- Clamps a ball bearing's outer ring into a motor's front flange, so that the shaft cannot move endwise.
- Bearing: 32 across, 9 wide, width tolerance 0 to -0.12. Its outer ring's face reaches in to about 26.2; inside that are a seal and the turning inner ring.
- At nominal width the ring stands 0.2 proud of the housing's end.
- Housing: end face 37 across, with three bosses of 2.8 radius on its edge, flush with it. Each has an M2.5 thread at its middle, at radius 19.5, 120° apart.
- Everything must stay within a 51 mm bore. A 19 mm shaft collar turns in the middle.
- Load: 50 N along the shaft, towards the keeper. No rattle at any ring width.
- Up to 120 °C. 30,000 a year.

The ring's width varies by 0.12 mm, so the keeper is a flat plate that bends. The ring stands 0.08 to 0.2 mm proud over its whole tolerance, and the screws pull the plate down past it, so it presses at any ring width, provided the housing's depth is held closely. The clamping force, and whether the plate takes a set, are still to be measured.

It is 1.2 mm stainless spring steel 301, chosen for its high yield point. Stamping in a compound die suits the flat shape and the volume; tumbling takes off the burr beside the bearing.

The bore is 27, so the plate bears on the outer ring from 27 to 32 and stays off the seal. The outline follows the 37 mm housing, with three ears of 3.4 radius for the screws. Their tips reach 45.8 across, well inside the 51 bore. Holes of 2.9 clear the M2.5 screws, and 1.5 mm fillets run the ears into the disc.

The model, in FreeCAD:

```python
"""Bearing keeper."""

import math
import FreeCAD as App
import Part
from FreeCAD import Vector

FLANGE_HUB_D = 37
KEEPER_T = 1.2
KEEPER_BORE = 27
KEEPER_R = 19.5
KEEPER_EAR_R = 3.4
KEEPER_FILLET_R = 1.5
CLEAR = {2: 2.4, 2.5: 2.9, 3: 3.4}  # ISO 273 medium


def polar(radius, angle):
    return Vector(radius * math.cos(math.radians(angle)), radius * math.sin(math.radians(angle)), 0)


def arc(start, middle, end):
    return Part.Arc(start, middle, end).toShape()


KEEPER_ANGLES = [90 + 120 * k for k in range(3)]
KEEPER_SCREWS = [polar(KEEPER_R, a) for a in KEEPER_ANGLES]

# The fillets touch the hub circle and the ear from outside
hub_r = FLANGE_HUB_D / 2
fillet_r = hub_r + KEEPER_FILLET_R
ear_r = KEEPER_EAR_R + KEEPER_FILLET_R
spread = math.degrees(math.acos((fillet_r**2 + KEEPER_R**2 - ear_r**2) / (2 * fillet_r * KEEPER_R)))

edges = []
for angle, screw in zip(KEEPER_ANGLES, KEEPER_SCREWS):
    hub_points = []
    ear_points = []
    fillet_middles = []
    for a in (angle - spread, angle + spread):
        centre = polar(fillet_r, a)
        on_hub = polar(hub_r, a)
        on_ear = screw + (centre - screw) * (KEEPER_EAR_R / ear_r)
        inward = (on_hub + on_ear) * 0.5 - centre
        hub_points.append(on_hub)
        ear_points.append(on_ear)
        fillet_middles.append(centre + inward * (KEEPER_FILLET_R / inward.Length))
    edges += [
        arc(hub_points[0], fillet_middles[0], ear_points[0]),
        arc(ear_points[0], polar(KEEPER_R + KEEPER_EAR_R, angle), ear_points[1]),
        arc(ear_points[1], fillet_middles[1], hub_points[1]),
        arc(hub_points[1], polar(hub_r, angle + 60), polar(hub_r, angle + 120 - spread)),
    ]

keeper = Part.Face(Part.Wire(edges)).extrude(Vector(0, 0, KEEPER_T))
keeper = keeper.cut(Part.makeCylinder(KEEPER_BORE / 2, KEEPER_T + 2, Vector(0, 0, -1)))
for screw in KEEPER_SCREWS:
    keeper = keeper.cut(Part.makeCylinder(CLEAR[2.5] / 2, KEEPER_T + 2, screw - Vector(0, 0, 1)))

result = keeper
Part.show(result)
```
